- Pivot on which a mower's knife swings freely while its bolt stays tight.
- Knife: 3.04 mm thick, with a 16.4 mm hole; it must neither bind nor drop off.
- Above: the flat underside of a steel carrier.
- Through the middle: an M10 bolt, put in from below, its head 16 mm across flats and 6.4 mm high.
- The cut runs 12 mm below the knife's underside at the pivot, and the bolt's head must stay above it.
- Load: the knife pulls outward with about 3 kN at 3,600 rpm and swings back when it strikes something.
- Sand and wet grass get in, and nobody greases it. 1,200 a year.

The bolt has to clamp something other than the knife, so the bush is a short barrel that stands against the carrier. It is 3.6 mm high, which leaves the 3.04 mm knife about 0.56 mm of play. Its 16 mm diameter leaves 0.4 mm in the knife's hole, enough to keep swinging with some dirt inside.

A flange of 28 mm carries the knife from below and overlaps its hole by nearly 6 mm all round. At 2.5 mm thick, with the bolt's head under it, it still ends 3 mm above the cut.

The 3 kN presses on 16 × 3.04 mm, about 62 MPa, with sand in between. That calls for a hard skin over a tough core: 16MnCr5, case hardened 0.4 mm deep to 58 HRC. The piece is round throughout, so it is turned from bar, with a 10.3 mm bore for the bolt.

The model, in build123d:

```python
"""Knife bush."""

from build123d import *

KNIFE_BUSH_D, KNIFE_BUSH_BORE, KNIFE_BUSH_H, KNIFE_FLANGE_D, KNIFE_FLANGE_T = 16, 10.3, 3.6, 28, 2.5


def outline(plane, points, radius=0):
    """A polygon on a plane, its corners rounded."""
    with BuildSketch(plane) as sketch:
        Polygon(*points, align=None)
        if radius:
            fillet(sketch.vertices(), radius)
    return sketch.sketch


def half_section(points):
    """(r, z) points, to be revolved about z."""
    return outline(Plane.XZ, points)


def knife_bush_section():
    r, flange, bore = KNIFE_BUSH_D / 2, KNIFE_FLANGE_D / 2, KNIFE_BUSH_BORE / 2
    return [(bore, -KNIFE_FLANGE_T), (flange - 0.5, -KNIFE_FLANGE_T), (flange, 0.5 - KNIFE_FLANGE_T), (flange, 0), (r, 0), (r, KNIFE_BUSH_H - 0.3), (r - 0.3, KNIFE_BUSH_H), (bore, KNIFE_BUSH_H)]


with BuildPart() as bush:
    revolve(half_section(knife_bush_section()), Axis.Z)

result = bush.part
```
